This piece edges the upright side of a clear pane in a decorative glass box, and must hold the pane without rattle or glue. Take the frame's outline as datum: 172 mm high, corners square. The pane is float glass, 1.8 to 2.2 mm thick, and its edge lies 0.9 mm inside the outline, within 0.5. That edge is seamed 0.5 mm. At each end the piece meets a horizontal rail of matching section, and the corner is soft-soldered with an iron. Neighbouring frames may be soldered to its outside. No more than 6 mm of glass may be hidden, and the frame may be 4 mm thick at most. Guests' hands touch it, indoors. One of these also carries a lock fitting pulled with 20 N, and another the hinge of a small door. Six go into each box, so 120,000 a year.

Gripping without glue means a channel whose legs act as springs, in a metal that takes solder: half-hard C260 brass, 0.4 mm strip. At 120,000 a year it is notched flat, roll-formed and cut off. The section is 3.1 wide and 5 deep. Its groove is 2.3 at the root, so 2.2 glass still enters. The legs are rolled inward to a mouth of 1.7, and stand 2.0 apart on a 2 mm pane, each sprung 0.15. The seamed glass edge leads them on.

The pane sits 5 - 0.9 = 4.1 deep, and 0.5 remains between its edge and the channel's back for the cutter's tolerance. The inside bend radius of 0.5 is just over one strip thickness. The legs are mitred at 45 degrees to meet the horizontal rails. The back ends square, 0.4 short of the outline at each end, so it clears its neighbours' backs.

The part in FreeCAD (millimetres):

```python
"""Upright rail."""

from math import atan2, cos, degrees, hypot, radians, tan
import FreeCAD as App
import Part
from FreeCAD import Vector

LENGTH, HEIGHT = 315, 172
RAIL_W, RAIL_H = 3.1, 5
STRIP, BEND_R = 0.4, 0.5  # wall and inside radius; the groove, 2.3 at its root, takes float glass of 1.8 to 2.2
GLASS = 2
LEG = RAIL_H - BEND_R - STRIP
LEAN = degrees(atan2((RAIL_W - GLASS) / 2 - STRIP, LEG))  # on the pane
WALL = (LENGTH, LENGTH, HEIGHT)


def base_angle(panel):
    base, top, height = panel
    return degrees(atan2(height, (base - top) / 2))


def edges_of(panel):
    """Length and the two corner angles of a panel's base, side and top."""
    base, top, height = panel
    low, high = base_angle(panel), 180 - base_angle(panel)
    return (base, low, low), (hypot(height, (base - top) / 2), low, high), (top, high, high)


def section(inset, radius, length):
    """The rail's tapered outline, set in by inset, with its two back corners rounded, extruded over length."""
    lean = radians(LEAN)
    root, tip = (RAIL_W / 2 + (BEND_R + STRIP - y) * tan(lean) - inset / cos(lean) for y in (inset, 2 * RAIL_H))
    points = [(inset, -root), (2 * RAIL_H, -tip), (2 * RAIL_H, tip), (inset, root), (inset, -root)]
    outline = Part.makePolygon([Vector(-length / 2, y, z) for y, z in points])
    bar = Part.Face(outline).extrude(Vector(length, 0, 0))
    corners = [e for e in bar.Edges
               if abs(e.CenterOfMass.x) < 1e-6 and abs(e.CenterOfMass.y - inset) < 1e-6]
    return bar.makeFillet(radius, corners)


def rail(length, first, second):
    """U-channel along x, open toward +y, as it sits on the pane. The legs are mitred; the back ends square, clear of its neighbour's."""
    a, b = (1 / tan(radians(angle / 2)) for angle in (first, second))
    groove = section(STRIP, BEND_R, length)
    points = [(a * STRIP, 0), (length - b * STRIP, 0), (length - b * STRIP, STRIP), (length - b * RAIL_H, RAIL_H),
              (a * RAIL_H, RAIL_H), (a * STRIP, STRIP), (a * STRIP, 0)]
    outline = Part.makePolygon([Vector(x - length / 2, y, -RAIL_W) for x, y in points])
    mitre = Part.Face(outline).extrude(Vector(0, 0, 2 * RAIL_W))
    return section(0, BEND_R + STRIP, length).cut(groove).common(mitre)


result = rail(*edges_of(WALL)[1])
Part.show(result)
```
